- Turns a small motor's drive through a right angle and passes it to the next gear.
- Datum: the gear's own axis, at the height of the motor's axis, which crosses it squarely. Heights are positive toward the lid. Millimetres.
- Driver: acetal pinion, 10 teeth, module 0.5, shifted 0.3, its teeth 4.5 to 8.5 from the datum axis. Reduction wanted: 2.4.
- Driven: acetal wheel, 27 teeth, module 0.5, shifted -0.3, centre 8.95 away, height -1.7 to 0.1. Reduction wanted: 3.
- Runs on a fixed steel pin 1.5 across, between housing faces at -4.55 and 5.85.
- Motor torque 0.6 mN m running, 1.85 at stall; this gear turns at about 2,400 rpm.
- Greased once, for life.
- Two in each product, 200,000 a year.

Both mating gears are acetal, so this one is nylon, PA6: unlike plastics wear less on each other. It is injection moulded in one piece, which keeps crown and pinion in line.

A 2.4 reduction from 10 teeth gives 24. A face tooth changes along its length: its pressure angle is 17 degrees at radius 5.9 and 35 at 6.9. Inside 5.64 there is no working flank left, and at 6.9 the tip is already down to 0.2 mm wide. So the teeth are only 1 mm long, from radius 5.9 to 6.9, on a 14 mm disc. At stall they carry 1.85 x 2.4 / 6.4 = 0.7 N.

The small pinion has 9 teeth and runs up to height 0.4, past the driven wheel's face. A 3.3 hub goes from -4.5 to 5.7, with 0.2 of end play in all. The motor's pinion pushes the crown toward the lower face, where the hub takes the thrust. The bore is 1.62.

The part in build123d (millimetres):

```python
"""Crown gear."""

import math
from build123d import *

X = Vector(1, 0, 0)
Z = Vector(0, 0, 1)
STANDING = (Align.CENTER, Align.CENTER, Align.MIN)
MODULE = 0.5
BACKLASH = 0.08
SHIFT = 0.3
PINION_TEETH, CROWN_TEETH = 10, 24
STAGES = [(9, 27), (9, 27), (10, 30)]
LANES = [(-1.7, 0.1), (0.5, 2.3), (2.7, 5.4)]  # the wheels' faces across the case
GEAR_FROM = -4.5
GEAR_TO = 5.7
GEAR_HUB_D = 3.3
CROWN_D, CROWN_FACE, CROWN_TIP, CROWN_ROOT, CROWN_BACK = 14, (5.9, 6.4, 6.9), 2.2, 3.2, 4.3  # the last three from the motor's axis; contact ratio 1.4, and 1.2 with all play taken up
GEAR_PIN_D = 1.5
GEAR_BORE = GEAR_PIN_D + 0.12


def turned(profile, origin, axis, seam=None):
    """A profile of (radius, height) revolved about an axis."""
    seam = seam or (X if abs(axis.Z) > 0.9 else Z)
    face = Face(Wire.make_polygon([origin + seam * r + axis * h for r, h in profile]))
    return Solid.revolve(face, 360, Axis(origin, axis))


def tooth_angle(teeth, shift, r):
    """Half the angle that an involute tooth spans at the radius r."""
    pitch, angle = MODULE * teeth / 2, math.radians(20)
    base = pitch * math.cos(angle)
    involute = lambda r: math.tan(math.acos(base / r)) - math.acos(base / r)
    return (MODULE * (math.pi / 2 + 2 * shift * math.tan(angle)) - BACKLASH) / (2 * pitch) + involute(pitch) - involute(max(r, base))


def gear_face(teeth, shift):
    """An involute wheel with a tooth on +x."""
    pitch = MODULE * teeth / 2
    base, root, tip = pitch * math.cos(math.radians(20)), pitch + MODULE * (shift - 1.25), pitch + MODULE * (shift + (0.9 if teeth > 17 else 0.85))
    half = lambda r: tooth_angle(teeth, shift, r)
    foot, edges = max(root, base), []
    for k in range(teeth):
        at = lambda r, side, tooth=k: X.rotate(Axis.Z, math.degrees(2 * math.pi * tooth / teeth + side * half(r))) * r
        for side in (-1, 1):
            edges.append(Edge.make_three_point_arc(at(foot, side), at((foot + tip) / 2, side), at(tip, side)))
            if foot > root:
                edges.append(Edge.make_line(at(root, side), at(foot, side)))
        edges += [Edge.make_line(at(tip, -1), at(tip, 1)), Edge.make_line(at(root, 1), at(root, -1, k + 1))]
    face = Face(Wire(edges))
    return face if face.normal_at().Z > 0 else -face


def toothed(teeth, shift, z0, z1):
    return Solid.extrude(gear_face(teeth, shift).moved(Pos(0, 0, z0)), Z * (z1 - z0))


def gear_hub(d, z_wide):
    """A hub from wall to wall of the case, thickest at the height z_wide."""
    return turned([(0, GEAR_FROM), (d / 2 - 0.1, GEAR_FROM), (d / 2, z_wide), (d / 2 - 0.1, GEAR_TO), (0, GEAR_TO)], Vector(), Z)


def crown_tooth(r):
    """A face gear's tooth at the radius r: the rack that rolls with the pinion there."""
    rolling = r * PINION_TEETH / CROWN_TEETH
    flank = math.tan(math.acos(MODULE * PINION_TEETH / 2 * math.cos(math.radians(20)) / rolling))
    half = lambda depth: rolling * (math.pi / PINION_TEETH - tooth_angle(PINION_TEETH, SHIFT, rolling)) - BACKLASH + (depth - rolling) * flank
    return [(-half(CROWN_ROOT), -CROWN_ROOT), (half(CROWN_ROOT), -CROWN_ROOT), (half(CROWN_TIP), -CROWN_TIP), (-half(CROWN_TIP), -CROWN_TIP)]


with BuildPart() as gear:
    with Locations((0, 0, -CROWN_BACK)):
        Cylinder(CROWN_D / 2, CROWN_BACK - CROWN_ROOT, align=STANDING)
    for r in CROWN_FACE:
        with BuildSketch(Plane.YZ.offset(r)):
            Polygon(*crown_tooth(r), align=None)
    tooth = loft(ruled=True, mode=Mode.PRIVATE)
    with PolarLocations(0, CROWN_TEETH):
        add(tooth)
    add(toothed(STAGES[0][0], SHIFT, -CROWN_ROOT, LANES[0][1] + 0.3))
    add(gear_hub(GEAR_HUB_D, 0))
    Hole(GEAR_BORE / 2)

result = gear.part
```
